This lever holds a motor starter's cover shut by standing behind a hook that moves with the switch. It sits on a spindle 8 mm across with flats 6 mm apart, in the space between a plate 17.8 mm and screw heads 22.6 mm behind the cover's front face; seen from the front and measured from the spindle, the hook's 3 mm thick finger stands 35.3 to 38.3 mm to the right, with a straight edge from 21 to 46 mm below, 3.5 mm in front of the lever's face at 18 mm. The lever carries a guide rivet with a 5 mm tail, 32 mm from the spindle and 52 degrees below the horizontal, must clear the finger when turned 30 degrees clockwise, is returned by a spring from the left that hooks on 22 mm above the spindle, and must stand 210 N from the finger when the cover is forced; yearly need 1,500.

A forced cover drives the hook's finger against the flat of this lever, so it bends like a cantilever beyond its guide rivet. The finger can bear up to 27 mm past the rivet. The lever is 22 mm wide there, and 16.9 mm remains beside the 5.1 mm hole, so the stress in 3 mm plate is 210 x 27 / (16.9 x 3² / 6) = about 225 MPa. Soft sheet steel could bend at that, so it is S355, laser-cut and zinc plated.

Beyond the rivet the arm narrows to 16 mm. Its round end is centred 62 mm from the spindle, which puts it well behind the finger. Turned 30 degrees, the whole arm lies about 19 mm clear of the finger.

The spindle's hole is 8.2 mm across with flats 6.2 mm apart, so the screwdriver's turn passes without a key. A 10 mm wide tail above it has a 3 mm hole for the spring.

The part in CadQuery (millimetres):

```python
"""Catch."""

from math import cos, radians, sin
import cadquery as cq

PLATE = 3
PLAY = 0.2
TAIL_HOLE = 5.1
SPRING_EYE = 5
SPRING_HOLE = 3
DEFEATER_D = 8
DEFEATER_FLATS = 6
CATCH_TAIL = 22
CATCH_STOP = 32
CATCH_R = 62
CATCH_ANGLE = -52


def polar(r, angle, at=(0, 0)):
    return (at[0] + r * cos(radians(angle)), at[1] + r * sin(radians(angle)))


CATCH_RIVET = polar(CATCH_STOP, CATCH_ANGLE)


def holes(d, places):
    """Cutters for round holes through the plate."""
    return cq.Workplane("XY").pushPoints(places).circle(d / 2).extrude(PLATE)


def arm(length, angle, width):
    """A round-ended bar from the origin, length between the end centres."""
    return (
        cq.Workplane("XY")
        .pushPoints([polar(length / 2, angle)])
        .slot2D(length + width, width, angle)
        .extrude(PLATE)
    )


defeater = (
    cq.Workplane("XY")
    .circle(DEFEATER_D / 2 + PLAY / 2)
    .extrude(PLATE)
    .intersect(cq.Workplane("XY").rect(10, DEFEATER_FLATS + PLAY).extrude(PLATE))
)

catch = (
    arm(CATCH_STOP, CATCH_ANGLE, 22)
    .union(arm(CATCH_R, CATCH_ANGLE, 16))
    .union(arm(CATCH_TAIL, 90, 2 * SPRING_EYE))
    .cut(holes(TAIL_HOLE, [CATCH_RIVET]))
    .cut(holes(SPRING_HOLE, [(0, CATCH_TAIL)]))
    .cut(defeater)
)

result = catch
```
